- Job: carries a walk-on grating above the flooded floor of a scanner's water basin.
- Beneath: a 1.5 mm stainless 304 floor, lying on three supports 50 mm wide. Along the basin, from the middle support's centre, they sit at 0 and ±2,375 mm. From +705 to +995 mm the floor is open to a sump 130 mm deep, which hangs from it and is always full; the part crosses this opening.
- Basin ends: at -2,465 and +2,415 mm from the same datum. Keep 20 mm clear of both.
- Water stands 40 mm deep on the floor all the time; the grating must stay above it.
- One of the five lies under a joint between two gratings and must give each at least 20 mm of seat.
- Load on the worst span: a person, 1,000 N at the middle, plus 1,050 N of water, grating, floor and the part itself spread along it, plus 300 N from the sump at 850 mm from the middle support.
- It is fixed to the basin floor for good, on site.
- Quantity: 30 a year.

The part stands in water and is joined to a 304 floor, so it is 304 too and can be welded to it. Square tube 50 x 50 x 2 needs only sawing.

The 50 mm height holds the grating 10 mm above the water, less the tube's sag. The 50 mm width gives each grating at the joint nearly 25 mm of seat.

Taking one span as simply supported, the moment is 1,000 x 2.375 / 4 + 1,050 x 2.375 / 8 + 300 x 0.85 / 2 = 1,033 N m. The section modulus is 5,900 mm³, so the stress is 175 MPa, against about 205 MPa at yield.

Running over all three supports, the bare tube (147,700 mm⁴) would sag 7.0 mm under the person, 2.6 mm under the spread load and 1.8 mm under the sump: 11.4 mm, which dips the grating in the water. So it must be welded to the floor along both sides, with 25 mm stitches every 150 mm, and not only at its ends. The floor then works with it: a strip just 100 mm wide brings it to 219,000 mm⁴ and the sag to about 8.4 mm, the opening over the sump included. That leaves the grating 1.6 mm above the water.

One length of 4,830 mm crosses all three supports, so there is no joint in the span. It rests on 40 of the last support's 50 mm, and stops 25 mm short of each basin end, which leaves room to plug the open tube. No holes are needed.

The part in CadQuery (millimetres):

```python
"""Bearer, along y. The origin is the tube's middle, which lies at -25 mm from the middle support's centre."""

import cadquery as cq

BEAM_W = 100
FAR = 750
NEAR = -3900  # FAR and NEAR are the inner faces of the frame's end beams
FRAME_L = FAR - NEAR + 2 * BEAM_W
BEARER = 50
BEARER_WALL = 2
BEARER_L = FRAME_L - 20


def make_bearer():
    return (
        cq.Workplane("XZ")
        .rect(BEARER, BEARER)
        .rect(BEARER - 2 * BEARER_WALL, BEARER - 2 * BEARER_WALL)
        .extrude(BEARER_L / 2, both=True)
    )


result = make_bearer()
```
